A metering needle sets the drip rate of a compressed-air lubricator, and this part guides, seals and stops that needle in the top of a clear plastic dome, which is moulded around it. Heights count up from three fins on the drip tube below, at 3 to 4.5 mm radius, which the part must press down: the dome's plastic surrounds it from 0.5 to 8 mm, the upper 4.5 mm as a neck 10.5 mm across, and the needle has an M4 × 0.5 thread, a 3.2 × 1 mm O-ring on a 3.35 mm root and a 4.9 mm collar whose top is at 4 mm when shut and must stop after three turns, 1.5 mm higher. Air and oil at 1.0 MPa, 1.5 MPa at proof, act from below at 5 to 60 °C, in 100,000 lubricators a year.

A thread of 0.5 mm pitch is only about 0.3 mm deep, and repeated setting would wear it if it were cut in the dome's plastic. So the needle runs in a brass bush, turned from bar in one chucking.

The lower bore is 5 mm, which squeezes the needle's O-ring to 0.83 mm, or by 17%. Its mouth opens to 5.6 mm to lead the ring in. The bore ends 5.5 mm up, where the M4 thread begins, and that step stops the collar after 1.5 mm. The needle therefore goes in from below and cannot be screwed out under pressure.

The outside is 7.5 mm, with a groove 0.4 mm deep for the plastic. At 1.0 MPa the bush is pushed up with π/4 × 7.5² × 1.0 = 44 N, and the groove's 8.9 mm² shoulder bears that at 5 MPa. A fine knurl, drawn smooth, stops it turning. The foot stands 0.5 mm out of the plastic, so metal presses on the fins.

The model, in CadQuery:

```python
"""Needle bush. Its knurl, which keeps it from turning in the dome, is drawn smooth.
The fins, from which the brief counts heights, are at Z = 30 here"""

import cadquery as cq

BUSH_D = 7.5
BUSH_Z = 30
BUSH_TOP = 39
BUSH_BORE = 5
BUSH_STEP = 35.5
NEEDLE_M = 4

BUSH_GROOVE = (BUSH_D / 2 - 0.4, 32, 33.1)  # keys the bush in the dome
BUSH_INSIDE = [(BUSH_BORE / 2 + 0.3, BUSH_Z), (BUSH_BORE / 2, BUSH_Z + 0.6), (BUSH_BORE / 2, BUSH_STEP)]

r, (key, low, high) = BUSH_D / 2, BUSH_GROOVE
result = (
    cq.Workplane("XZ")
    .polyline([
        *BUSH_INSIDE[::-1],
        (r, BUSH_Z),
        (r, low),
        (key, low),
        (key, high),
        (r, high),
        (r, BUSH_TOP),
        (NEEDLE_M / 2, BUSH_TOP),
        (NEEDLE_M / 2, BUSH_STEP),
    ])
    .close()
    .revolve(360, (0, 0, 0), (0, 1, 0))
)
```
